Job: the front cover of an outdoor patrol robot, holding its lamp and a forward sonar. 100 are needed a year.

Datum: x from the centreline, y rearward, z from the ground, in mm.

- Body's front wall at y -425. Tapping screws of 4.2 come from inside at x ±108, z 330 and 408, and enter 13 deep. Deck top: z 425.
- Lamp lens: 310 × 34 with round ends, 4 thick, centred at z 382; glued in from the front.
- Lamp board: 280 × 40, front at y -446, with 2.9 tapping screws at x ±80, z 366 and 398. Its plug is pushed on from behind at x 3, z 367.
- Sonar: 44 square, 20 deep, centred at z 306, back at y -440. Screws at x ±14 and an 8 mm lead hole at x 0, all at z 318. Its lower half lies in the neighbouring covers.
- A bumper's face can come back to y -461; nothing here may stand further forward.
- Rain that enters at the top must drain. The neighbouring covers begin 0.3 mm below z 308, and let it through in slots at x ±78, 8 wide and reaching 3 mm out from the wall.

The bumper's end position fixes the depth. With the skin at y -459 and the lens sunk 3 mm, the 4 mm lens stands 1 mm proud, at -460, as does the sonar. Both stay 1 mm behind the bumper.

The cover is a faceted shell with 3 mm walls and with posts, pockets and recesses facing both ways. A mould for that is hard to pay back at 100 a year, so it is printed in PA12 and painted.

Four 11 mm bosses run from the wall right to the front skin, so a knock there goes straight into the body. The lens lies in a recess with 0.3 mm of room all round. Its floor is 3 mm thick and has a 296 × 22 mm window, which leaves a ledge for glue.

Four 7 mm posts take the board's screws, and a fifth beside the plug bears the push when it is connected. The sonar has its own 3 mm seat. Two slots in the underside, at the wall, drain the rain.

The part in FreeCAD (millimetres):

```python
"""Nose."""

import math
import FreeCAD as App
import Part
from FreeCAD import Vector

CLEAR = {3: 3.4, 4: 4.5, 5: 5.5, 6: 6.6, 8: 9, 10: 11}
PILOT = {2.9: 2.3, 4.2: 3.3, 4.8: 3.8}  # holes for tapping screws
SEAM = 0.3
WALL = 3  # plastic covers
BOSS_D = 11
BOSS_H = 16
TUB_FRONT = -425
DECK_Z = 425
NOSE_Y, CHIN_Y, BROW_Y = -459, -444, -432
BROW_Z, CHEEK_Z, CHIN_Z, BEZEL_Z = 403, 351, 308, 269
BROW_X, NOSE_X, CHIN_X, BROW_ROUND = 159, 164, 128, (14, 7)
LAMP_Z = 382
LAMP = (310, 34)
LAMP_SUNK = 3
LAMP_WINDOW = (296, 22)
LAMP_BOARD_Y = -446
LAMP_HOLES = (160, 32)
NOSE_SCREWS = [(x, z) for x in (-108, 108) for z in (330, 408)]
NOSE_DRAIN_X = 78
NOSE_DRAIN = (8, 6)
SONAR, SONAR_DEPTH, SONAR_SCREWS, SONAR_LEAD = 44, 20, [(-14, 12), (14, 12)], (0, 12)
NOSE_SONAR_Y, NOSE_SONAR_Z = -440, 306
LAMP_PLUG = (3, -15)


def grid_of(across, along, middle=(0, 0)):
    """The corners of a rectangle; its two ends, if one side is 0."""
    return sorted({(middle[0] + i * across / 2, middle[1] + j * along / 2) for i in (-1, 1) for j in (-1, 1)})


def mirrored(half):
    """The whole outline from its half at +x."""
    return [*half, *[(-p[0], *p[1:]) for p in reversed(half) if p[0]]]


def outline(points, x):
    """A face across the x axis from (y, z) or, for a rounded corner, (y, z, radius)."""
    corners = [Vector(x, p[0], p[1]) for p in points]
    bends = []  # start, middle and end of each corner
    for i, p in enumerate(points):
        corner = corners[i]
        if len(p) == 2:
            bends.append((corner, corner, corner))
            continue
        radius = p[2]
        before = (corners[i - 1] - corner).normalize()
        after = (corners[(i + 1) % len(corners)] - corner).normalize()
        half = before.getAngle(after) / 2
        start = corner + before * (radius / math.tan(half))
        middle = corner + (before + after).normalize() * (radius / math.sin(half) - radius)
        end = corner + after * (radius / math.tan(half))
        bends.append((start, middle, end))
    edges = []
    for i, (start, middle, end) in enumerate(bends):
        edges.append(Part.LineSegment(bends[i - 1][2], start).toShape())
        if len(points[i]) == 3:
            edges.append(Part.Arc(start, middle, end).toShape())
    return Part.Face(Part.Wire(edges))


FORWARD = Vector(0, -1, 0)
SONAR_LEAD_D = 8


def cylinders(points, d, y, length):
    """Cylinders at (x, z) that run forward from y."""
    return [Part.makeCylinder(d / 2, length, Vector(x, y, z), FORWARD) for x, z in points]


def stadium(size, y, length):
    """A slot around the lamp's middle that runs forward from y."""
    r = size[1] / 2
    c = size[0] / 2 - r
    low, high = LAMP_Z - r, LAMP_Z + r
    wire = Part.Wire([
        Part.LineSegment(Vector(-c, y, low), Vector(c, y, low)).toShape(),
        Part.Arc(Vector(c, y, low), Vector(c + r, y, LAMP_Z), Vector(c, y, high)).toShape(),
        Part.LineSegment(Vector(c, y, high), Vector(-c, y, high)).toShape(),
        Part.Arc(Vector(-c, y, high), Vector(-c - r, y, LAMP_Z), Vector(-c, y, low)).toShape(),
    ])
    return Part.Face(wire).extrude(FORWARD * length)


def sonar_block(side, y):
    """A square block around the sonar that runs forward from y."""
    return Part.makeBox(side, SONAR_DEPTH, side, Vector(-side / 2, y - SONAR_DEPTH, NOSE_SONAR_Z - side / 2))


def shifted(points, x, y):
    return [(p[0] + x, p[1] + y) for p in points]


def nose_body(sunk=0):
    back, slant = TUB_FRONT + sunk, 0.4 * sunk
    side = [(back, DECK_Z - sunk), (BROW_Y + slant, DECK_Z - sunk, BROW_ROUND[0] - sunk), (NOSE_Y + sunk, BROW_Z - slant, BROW_ROUND[1] - sunk),
            (NOSE_Y + sunk, CHEEK_Z), (CHIN_Y + sunk, CHIN_Z + sunk), (back, CHIN_Z + sunk)]
    front = [(BROW_X - sunk, DECK_Z), (NOSE_X - sunk, BROW_Z), (NOSE_X - sunk, CHEEK_Z + slant), (CHIN_X - slant - sunk, CHIN_Z)]
    body = outline(side, -2 * NOSE_X).extrude(Vector(4 * NOSE_X, 0, 0))
    corners = [Vector(x, 0, z) for x, z in mirrored(front)]
    face = Part.Face(Part.makePolygon(corners + corners[:1]))
    return body.common(face.extrude(FORWARD * (-2 * NOSE_Y)))


def nose_drains():
    """Rain that passes the nose's upper seam runs down the tub's wall and out below."""
    across, along = NOSE_DRAIN
    return [Part.makeBox(across, along, CHIN_Z - BEZEL_Z + 2 * WALL, Vector(x - across / 2, y - along / 2, BEZEL_Z - 1))
            for x, y in grid_of(2 * NOSE_DRAIN_X, 0, (0, TUB_FRONT))]


LAMP_SCREWS = grid_of(*LAMP_HOLES, (0, LAMP_Z))
LAMP_POST = (LAMP_PLUG[0] + 10, LAMP_Z - LAMP_HOLES[1] / 2)  # bears the push on the plug

LAMP_FLOOR_Y = NOSE_Y + LAMP_SUNK + WALL
inside = stadium([v + 2 * WALL for v in LAMP], LAMP_FLOOR_Y, LAMP_SUNK + WALL)  # the floor of the lens's recess
inside = inside.multiFuse(
    cylinders(NOSE_SCREWS, BOSS_D, TUB_FRONT, TUB_FRONT - NOSE_Y)
    + cylinders(LAMP_SCREWS + [LAMP_POST], 7, LAMP_BOARD_Y, LAMP_BOARD_Y - NOSE_Y)
    + [sonar_block(SONAR + 2 * WALL, NOSE_SONAR_Y + WALL)]
)

# the hollow leaves the bosses, posts and floors standing
hollow = nose_body(WALL).cut(inside)
nose = nose_body().cut(hollow)

cuts = [sonar_block(SONAR + 2 * SEAM, NOSE_SONAR_Y), *nose_drains()]
cuts.append(stadium(LAMP_WINDOW, LAMP_FLOOR_Y, LAMP_SUNK + WALL))
cuts.append(stadium((LAMP[0] + 2 * SEAM, LAMP[1] + 2 * SEAM), NOSE_Y + LAMP_SUNK, LAMP_SUNK))
cuts += cylinders(NOSE_SCREWS, PILOT[4.2], TUB_FRONT, BOSS_H - 1)
cuts += cylinders(LAMP_SCREWS, PILOT[2.9], LAMP_BOARD_Y, 8.5)
for points, d in ((SONAR_SCREWS, CLEAR[3]), ([SONAR_LEAD], SONAR_LEAD_D)):
    cuts += cylinders(shifted(points, 0, NOSE_SONAR_Z), d, NOSE_SONAR_Y + WALL, WALL)
for tool in cuts:
    nose = nose.cut(tool)

result = nose.removeSplitter()
Part.show(result)
```
